Porters grip and push a hospital delivery robot, with up to 200 N, by a bar at its rear that also holds up the back of the upper tray. Above the floor, clamp collars 29 mm high hold its two uprights at 467 and 1,110 mm, 258 mm to each side of the middle; the uprights pass through 35 mm holes in the tray liners and may start no lower than 452 mm. The upper tray's rim is at 1,165 mm and needs room for a hand above it. It is wiped with disinfectant every day, and 200 are built a year.

Two posts and a handle bent from one tube have no joint that could collect dirt or work loose. Daily disinfectant calls for 304 stainless steel, brushed, with no coating to chip where hands and collars grip.

The tube is 32 × 1.5 mm, a stock size that passes the 35 mm holes and fills a hand. It is bent over a mandrel at 64 mm, twice its diameter, so the thin wall does not fold.

The handle's centre line is at 1,254 mm, which leaves 73 mm between its underside and the tray's rim. The feet end at 453 mm.

If the lower collars alone held the posts, each would take 100 N at 772 mm, or 77 N m. Over a section modulus of 1,047 mm³ that is 74 MPa, about a third of the yield point; the upper collars only help.

The part in FreeCAD (millimetres):

```python
"""Rear hoop. Two posts and a handle, bent from one tube. The origin lies midway between the feet, 453 above the floor."""

import math

import FreeCAD as App
import Part
from FreeCAD import Vector

SKIN = 3  # ABS and acrylic sheet
COVER_TOP = 444
FRAME_TOP = COVER_TOP - SKIN
MOUNT_HEAD_H = 11
LOWER_TRAY_Z = FRAME_TOP + MOUNT_HEAD_H - SKIN
POST_Y = 258
POST_D = 32
POST_WALL = 1.5
HOOP_Z, HOOP_R, HOOP_FOOT_Z = 1254, 64, LOWER_TRAY_Z + SKIN + 1
HOOP_H = HOOP_Z - HOOP_FOOT_Z

bend_y, bend_z = POST_Y - HOOP_R, HOOP_H - HOOP_R
mid = HOOP_R * math.sqrt(0.5)

path = Part.Wire([
    Part.LineSegment(Vector(0, -POST_Y, 0), Vector(0, -POST_Y, bend_z)).toShape(),
    Part.Arc(
        Vector(0, -POST_Y, bend_z),
        Vector(0, -bend_y - mid, bend_z + mid),
        Vector(0, -bend_y, HOOP_H),
    ).toShape(),
    Part.LineSegment(Vector(0, -bend_y, HOOP_H), Vector(0, bend_y, HOOP_H)).toShape(),
    Part.Arc(
        Vector(0, bend_y, HOOP_H),
        Vector(0, bend_y + mid, bend_z + mid),
        Vector(0, POST_Y, bend_z),
    ).toShape(),
    Part.LineSegment(Vector(0, POST_Y, bend_z), Vector(0, POST_Y, 0)).toShape(),
])


def rod(radius):
    profile = Part.Wire([Part.makeCircle(radius, Vector(0, -POST_Y, 0), Vector(0, 0, 1))])
    return path.makePipeShell([profile], True, False)


hoop = rod(POST_D / 2).cut(rod(POST_D / 2 - POST_WALL))

result = hoop
Part.show(result)
```
